This plate fixes a die sprayer to the platen of a casting machine and carries its slide. Datum: x = 0 at the front end plate's outer face, x forward, z = 0 on the platen.

- Platen: two M20 bolts at x = 30, y = ±80, each up to 8 mm off sideways. The platen ends at x = 60.
- Two upright end plates, 22 thick and 297 wide, centred at x = -11 and -489, feet at z = 19. Each foot has four M10 threads at y = ±45 and ±125, and two 8 mm dowel holes at y = ±85. Their rod bores must line up.
- Side strips: M5 screws at x = -70, -245 and -420, z = 11, on both edges. Each strip has a 14 mm drain hole centred at z = 27.5.
- Load: about 150 kg, and a pitching moment of 1,320 N m at worst.
- Agent drips in from above and must not collect.
- 300 a year.

The platen needs a flat underside, and the end plates need two seats in one plane. I cut the outline from 20 mm S235 by laser and mill only the seats, 23 mm wide and 1 mm deep, together with the dowel holes in one set-up. That lines up the rod bores without machining the whole face.

The plate runs 60 mm past the front end plate to reach the bolts. Its slots are 42 x 24 and lie crosswise, so each M20 bolt can be 11 mm off sideways. The end plates' screws come from below in counterbores 11 mm deep, which keeps their 10 mm heads off the platen.

At the weakest line, through the front screws and dowels, about 209 mm of solid width remains at 19 mm thickness. There 1,320 N m gives 105 MPa. The agent runs off through the strips' drain holes, just above the plate's top. Four 9 mm holes also let it through, but only where the platen leaves them open. The edges are tapped M5 for the strips.

The part in build123d (millimetres):

```python
"""Base plate."""

from functools import cache
from build123d import *

THREADS = {"M3": (3, 0.5, 2.5), "M4": (4, 0.7, 3.3), "M5": (5, 0.8, 4.2), "M6": (6, 1, 5), "M8": (8, 1.25, 6.8), "M10": (10, 1.5, 8.5),
           "M12": (12, 1.75, 10.2), "M10x1": (10, 1, 9), "M12x1": (12, 1, 11), "M20x1": (20, 1, 19),
           "M16x1.5": (16, 1.5, 14.5), "M20x1.5": (20, 1.5, 18.5), "M25x1.5": (25, 1.5, 23.5), "G1/8": (9.73, 0.907, 8.8),
           "G1/4": (13.16, 1.337, 11.8), "G3/8": (16.66, 1.337, 15), "G1/2": (20.96, 1.814, 19), "G3/4": (26.44, 1.814, 24.5)}
CLEAR = {3: 3.4, 4: 4.5, 5: 5.5, 6: 6.6, 8: 9, 10: 11, 12: 13.5}  # clearance holes, ISO 273
SINK_D = {4: 8, 6: 11, 8: 15, 10: 18, 12: 20}  # counterbores
SEAT = 1  # depth of the seats that are milled into rolled plate
BASE_L, BASE_W, BASE_T, TONGUE, TONGUE_R = 500, 297, 20, 60, 10
SLOT_L, SLOT_W, SLOT_Y = 42, 24, 80  # for M20 bolts into the platen
END_T = 22
END_SEAT_W = 23
END_XS = (-END_T / 2, -BASE_L + END_T / 2)
END_Z = BASE_T - SEAT
END_SCREW_YS, END_DOWEL_YS = (-125, -45, 45, 125), (-85, 85)
BASE_DRAINS = [(x, a * 55) for x in (-80, -420) for a in (-1, 1)]
DOWEL_GRIP = 12  # in each of the two pieces
STRIP_LOW_Z = 11
STRIP_XS = (-70, -245, -420)
Z = (0, 0, 1)
NZ = (0, 0, -1)
DOWN = (Align.CENTER, Align.CENTER, Align.MAX)


def at(point, way=Z, x=None):
    """A place whose z axis points along way."""
    return Location(Plane(origin=point, x_dir=x, z_dir=way))


def on(points, z, way=Z):
    return [at((x, y, z), way) for x, y in points]


HOLE_TABLE = []  # as on a drawing: place, diameter, depth, and what follows the drill (a thread's name or a reamer's size) with its depth


def sink(places, d, depth):
    with Locations(*places):
        Cylinder(d / 2, depth, align=DOWN, mode=Mode.SUBTRACT)


def drill(places, d, depth, then=None, length=0, pointed=False):
    """Where two ways meet, the drill's point is drawn too."""
    sink(places, d, depth)
    if pointed:
        with Locations(*[place * Pos(0, 0, -depth) for place in places]):
            Cone(0, d / 2, 0.3 * d, align=DOWN, mode=Mode.SUBTRACT)
    HOLE_TABLE.extend((place, d, depth, then, length, pointed) for place in places)


def ream(places, d, depth, play=0):
    """A blind dowel hole; the step at its end stops the dowel."""
    sink(places, d + play, depth)
    drill(places, d - 0.2, depth + 1.5, d + play, depth)


def tap(places, thread, depth, drilled=None, pointed=False):
    """A tapped hole, drilled three pitches deeper unless drilled says how far."""
    major, pitch, core = THREADS[thread]
    sink(places, major, depth)
    drill(places, core, drilled or depth + 3 * pitch, thread, depth, pointed)


def counterbore(places, size, depth, sunk):
    drill(places, CLEAR[size], depth)
    drill(places, SINK_D[size], sunk)


def mill_seats(bands, z, length, x=0):
    """Flat seats along x in the face at z, each from y to y."""
    for y0, y1 in bands:
        with Locations((x, (y0 + y1) / 2, z)):
            Box(length, y1 - y0, 2 * SEAT, mode=Mode.SUBTRACT)


@cache
def make_base_plate():
    with BuildPart() as plate:
        with BuildSketch() as outline:
            with Locations((TONGUE, 0)):
                Rectangle(BASE_L + TONGUE, BASE_W, align=(Align.MAX, Align.CENTER))
            fillet(outline.vertices().group_by(Axis.X)[-1], TONGUE_R)
            with Locations((TONGUE / 2, -SLOT_Y), (TONGUE / 2, SLOT_Y)):
                SlotOverall(SLOT_L, SLOT_W, rotation=90, mode=Mode.SUBTRACT)
        extrude(amount=BASE_T)
        for x in END_XS:
            mill_seats([(-BASE_W / 2, BASE_W / 2)], BASE_T, END_SEAT_W, x)
        counterbore(on([(x, y) for x in END_XS for y in END_SCREW_YS], 0, NZ), 10, BASE_T, 11)
        drill(on(BASE_DRAINS, BASE_T), CLEAR[8], BASE_T)  # let dripped agent out
        ream(on([(x, y) for x in END_XS for y in END_DOWEL_YS], END_Z), 8, DOWEL_GRIP)
        for way in (-1, 1):
            tap([at((x, way * BASE_W / 2, STRIP_LOW_Z), (0, way, 0)) for x in STRIP_XS], "M5", 11)
    return plate.part


result = make_base_plate()
```
